A toy car's nose lies level, but the body behind it climbs at 22.5° to the nose. Two of these connectors make that bend, one on each side. Each is held by a snap pin across the car (4.9 mm hole, counterbored 6 x 0.8 mm on both faces, in a layer 8 mm thick). From that pin's axis, one cross axle leads level to the front and another to the rear, 22.5° off the straight line; both are 4.74 mm across with 1.8 mm arms, and their ends come to 4.1 mm from the axis. The neighbouring pieces begin 12 mm from it. When a child presses on the body, the front axle bends each joint with about 230 N mm. It must come apart by hand, and 200,000 are needed a year.

A round boss takes the pin, and two arms leave it at 0° and 157.5°. They are 7 mm thick and end 11.9 mm from the pin's axis, so each axle sits almost 8 mm deep. With the socket taken out, the straight arm's section modulus is near 26 mm³; 230 N mm gives about 9 MPa, which suits ABS.

The straight socket is formed by a slide. A second slide would have to draw at an odd angle, so the slanted socket is made by the two mould plates instead. It is open to the top, the bottom and the top again, in three bands. Each plate reaches in through its own windows, and together they leave a full cross hole of 4.68 mm that grips the axle.

The price is a weaker arm on that side. Where two bands meet, only its side walls are left, at most 1.2 mm thick and 3.8 mm high. Their section modulus is near 17 mm³, which gives some 14 MPa if the arm takes the whole moment; ABS still bears that. The ends of the windows between the bands lean 3°, so the plates shut on each other without rubbing. Shallow flutes run along both arms.

CAD program (CadQuery, mm):

```python
"""Knee connector."""

from math import cos, radians, sqrt, tan
import cadquery as cq

PITCH = 8
PLAY = 0.1  # each piece stays this far inside its cell of the grid
BEAM_W, BEAM_H = 7.4, 7.8
HOLE_D, HOLE_LAND, RECESS_D, RECESS_H = 4.9, 3, 6, 0.8
DRAFT, BORE_DRAFT = 1, 0.6
SHUT_DRAFT = 3  # of faces along which a mould's parting steps, so that steel shuts on steel without galling
SOCKET_D, SOCKET_ARM, SOCKET_LAND = 4.68, 1.84, 3  # grips the tips of the cross
GATE_DIMPLE = (2.4, 0.4)
ARM_D, ARM_L, FLUTE_R, FLUTE_H = 7, 11.9, 2.2, 0.35  # a connector's socket arm
CELL_H = PITCH / 2 - PLAY
KNEE_BEND = 22.5


def lean(height, angle=DRAFT):
    return height * tan(radians(angle))


def cross(x, across, arm):
    """The outline of a cross with rounded inner corners, square to the x axis."""
    side, fillet = arm / 2, 0.4
    tip = sqrt((across / 2) ** 2 - side**2)
    corner = side + fillet
    middle = corner - fillet * cos(radians(45))
    section = cq.Workplane("YZ", origin=(x, 0, 0)).moveTo(tip, -side)
    for c, s in ((1, 0), (0, 1), (-1, 0), (0, -1)):

        def turn(u, v):
            return (c * u - s * v, s * u + c * v)

        section = (
            section.threePointArc(turn(across / 2, 0), turn(tip, side))
            .lineTo(*turn(corner, side))
            .threePointArc(turn(middle, middle), turn(side, corner))
            .lineTo(*turn(side, tip))
        )
    return section.close()


def pin_hole():
    """Along z, with a lead-in and a recess for a pin's collar or bead at both ends."""
    floor = BEAM_H / 2 - RECESS_H
    mouth = [(HOLE_D / 2, HOLE_LAND / 2), (HOLE_D / 2 + 0.03, floor), (RECESS_D / 2 - 0.03, floor), (RECESS_D / 2, PITCH / 2)]
    foot = [(r, -z) for r, z in mouth[::-1]]
    return (
        cq.Workplane("XZ")
        .polyline([(0, -PITCH / 2), *foot, *mouth, (0, PITCH / 2)])
        .close()
        .revolve(360, (0, 0, 0), (0, 1, 0))
    )


def axle_hole(depth=PITCH + PLAY):
    """Along x from the cell's edge: grips over a straight land, and opens toward its mouth."""
    wider = 2 * lean(depth - SOCKET_LAND, BORE_DRAFT)
    sections = [
        cross(CELL_H, SOCKET_D, SOCKET_ARM),
        cross(CELL_H + SOCKET_LAND, SOCKET_D, SOCKET_ARM),
        cross(CELL_H + depth, SOCKET_D + wider, SOCKET_ARM + wider),
    ]
    return cq.Workplane(obj=cq.Solid.makeLoft([s.val() for s in sections], True))


def flutes(r):
    """Four shallow grooves round a radius, between the arms of its cross hole."""
    return cq.Workplane("YZ").polarArray(r - FLUTE_H + FLUTE_R, 45, 360, 4).circle(FLUTE_R)


def socket_arm():
    """Along x from a connector's boss, before its socket is cut."""
    return (
        cq.Workplane("YZ", origin=(1, 0, 0))
        .circle(ARM_D / 2)
        .extrude(ARM_L - 1)
        .faces(">X")
        .edges()
        .chamfer(0.25)
        .cut(flutes(ARM_D / 2).extrude(ARM_L))
    )


BAND_ENDS, BAND_EDGE = (CELL_H, 6.2, 10, ARM_L), 1.9  # top and bottom grip over the same length
BANDS = list(zip(BAND_ENDS, BAND_ENDS[1:], (1, -1, 1)))


def slanted_socket():
    """Along x: a cross socket in three bands, open to the top and the bottom in turn."""
    # the shop's slides draw only square to each other, so the mould's plates form it through these windows
    room = cross(CELL_H, SOCKET_D, SOCKET_ARM).extrude(PITCH + 1)
    for start, end, side in BANDS:
        length = end - start + (end == ARM_L)
        for height, width in ((0, SOCKET_D + 0.01), (BAND_EDGE, PITCH)):
            sections = []
            for z in (height, ARM_D / 2 + PLAY):  # the plates shut on each other along the ends between the bands
                first = start - lean(z, SHUT_DRAFT if start > CELL_H else DRAFT)
                last = start + length + lean(z, SHUT_DRAFT)
                section = (
                    cq.Workplane("XY", origin=(0, 0, side * z))
                    .moveTo((first + last) / 2, 0)
                    .rect(last - first, width + 2 * lean(z - height))
                )
                sections.append(section.val())
            room = room.union(cq.Workplane(obj=cq.Solid.makeLoft(sections, True)))
    return room


def connector(*angles):
    """A boss with a pin hole along z, and an arm with a cross socket at each angle."""
    top, end_r = BEAM_H / 2, BEAM_W / 2 - lean(BEAM_H / 2)
    part = (
        cq.Workplane("XZ")
        .polyline([(0, -top), (end_r, -top), (BEAM_W / 2, 0), (end_r, top), (0, top)])
        .close()
        .revolve(360, (0, 0, 0), (0, 1, 0))
    )
    for angle in angles:
        part = part.union(socket_arm().rotate((0, 0, 0), (0, 0, 1), angle))
    for angle in angles:
        if angle % 90:
            part = part.cut(slanted_socket().rotate((0, 0, 0), (0, 0, 1), angle))
        else:
            dimple = cq.Workplane("YZ", origin=(CELL_H, 0, 0)).circle(GATE_DIMPLE[0] / 2).extrude(-GATE_DIMPLE[1])
            part = part.cut(axle_hole().rotate((0, 0, 0), (0, 0, 1), angle))
            part = part.cut(dimple.rotate((0, 0, 0), (0, 0, 1), angle))
    return part.cut(pin_hole())


result = connector(0, 180 - KNEE_BEND)
```
